Each pole of a 32 A load break switch closes through a moving link between two fixed contacts. Design that link; three per switch make 600,000 a year. Positions count from the centre of its contact side.

- **Contacts:** it carries two tips of 4 mm diameter, 7.3 mm either side of centre. The whole switch may lose only 5.4 W at 32 A.
- **Carrier:** a bar 6.4 mm thick, with a window 6.8 mm wide at the link's seat and 8.4 mm wide in front. The link enters through the wide part, where 2.9 mm of height is free, and must not slide out lengthwise once seated.
- **Spring:** inside diameter 3.8 mm, pressing the middle of the other side with 14.8 N when closed. It must stay centred.
- **Welded tip:** the carrier's edge, 3.2 mm from centre, pulls with an estimated 280 N. Bending is allowed, breaking is not.
- **Room:** 20.8 x 11.7 mm.

The link must carry 32 A with little heat and lock itself into the carrier without a fastener. Copper ETP does the first and the outline does the second, so it is blanked from 1.5 mm strip. It gets 3 µm of silver after the tips are welded on.

- **Outline:** the 8 mm ends pass the wide window. The 6.4 mm waist then drops into the narrow one, and the ends can't follow. The waist is 6.8 mm long, 0.4 mm more than the bar's thickness.
- **Current:** the waist has 6.4 x 1.5 = 9.6 mm², or 3.3 A/mm². Across the pip about 7 mm² stays joined, or 4.5 A/mm².
- **Pip:** half-sheared, 3.2 mm across and 0.8 mm high, it centres the spring. With the sheet it stands 2.3 mm high, so it clears the 2.9 mm entrance.
- **Weld:** 280 N x 2.1 mm, from the carrier's edge to the tip's, on 3.0 mm³ gives 196 MPa. The bridge may take a set, which is allowed.

The model, in CadQuery:

```python
"""Bridge."""

import cadquery as cq

BRIDGE_T, BRIDGE_L, BRIDGE_W, WAIST_W, WAIST_L, PIP_D, PIP_H = 1.5, 19.4, 8, 6.4, 6.8, 3.2, 0.8


def both_sides(half):
    """A closed outline from its right half."""
    return half + [(-x, y) for x, y in reversed(half)]


BRIDGE_HALF = [(BRIDGE_W / 2, -BRIDGE_L / 2), (BRIDGE_W / 2, -WAIST_L / 2), (WAIST_W / 2, -WAIST_L / 2),
               (WAIST_W / 2, WAIST_L / 2), (BRIDGE_W / 2, WAIST_L / 2), (BRIDGE_W / 2, BRIDGE_L / 2)]

bridge = (
    cq.Workplane("XY")
    .polyline(both_sides(BRIDGE_HALF))
    .close()
    .extrude(BRIDGE_T)
    .edges("|Z exc (<Y or >Y)")
    .fillet(0.35)
    .edges("|Z and (<Y or >Y)")
    .fillet(1.5)
)

# half-sheared pip for the spring
bridge = bridge.faces(">Z").workplane(origin=(0, 0, 0)).circle(PIP_D / 2).extrude(PIP_H)
bridge = bridge.faces("<Z").workplane(origin=(0, 0, 0)).hole(PIP_D, PIP_H)

result = bridge
```
